- Bottom of one of the two buffer wells in a gel electrophoresis tank. It also carries two of the tank's four levelling feet.
- Datum: x = 0 at the well's inner end, running outward; y = 0 on the tank's centreline; z = 0 at the face the walls stand on.
- Walls, all cast acrylic: inner wall at x = 0 to 8 and end wall at x = 72 to 80, both across y = ±129; side walls at y = 129 to 135 each side, x = 0 to 80.
- Feet: centres at x = 88, y = ±127. Each has an M8 x 1.25 stud, threaded from 2 to 14 mm above its head, and must give at least 4 mm of levelling by hand.
- Worst load on one foot: 180 N, from a 150 N palm over that corner plus half of 55 N of tank and buffer.
- Holds buffer at 0 to 55 °C without leaking; washed in detergent and dilute bleach.
- 600 a year.

One plate can close the well and hold the feet if it runs on past the end wall. This one is 97 x 270 mm, so 17 mm stands outside as a ledge. The M8 holes are tapped there, their edges 4 mm clear of the end wall, and no hole pierces the wetted area.

It is routed from 8 mm cast acrylic, the walls' own material, so solvent cement fuses the joints. Routing needs no mould, which suits 600 a year.

The thickness also serves the feet. A foot can be let out 14 − 8 = 6 mm with its thread still filling the hole. The load acts 8 mm outside the end wall. Counting only 16 mm of width, 180 × 8 / (16 × 8² / 6) = 8.4 MPa, against about 70 MPa for acrylic.

The outer corners have 8 mm radii, which still leave 4 mm of sheet around each hole.

CAD program (CadQuery, mm):

```python
"""Well floor. x runs outward from the well's inner end; the outer end is the ledge for two feet.

Here z = 0 is the underside, so the walls stand on the face at z = 8.
"""

import cadquery as cq

THICK = 8
TANK_L = 420
TANK_W = 270
DECK_L = 242
ARCH_X = DECK_L / 2 - THICK
FLOOR_R = 8
FOOT_X, FOOT_Y = 201, 127
FOOT_M = 8

floor = (
    cq.Workplane("XY")
    .box(TANK_L / 2 - ARCH_X, TANK_W, THICK, centered=(False, True, False))
    .edges("|Z and >X")
    .fillet(FLOOR_R)
    .faces(">Z")
    .workplane(origin=(0, 0, 0))
    .pushPoints([(FOOT_X - ARCH_X, FOOT_Y), (FOOT_X - ARCH_X, -FOOT_Y)])
    .hole(FOOT_M)
)

result = floor
```
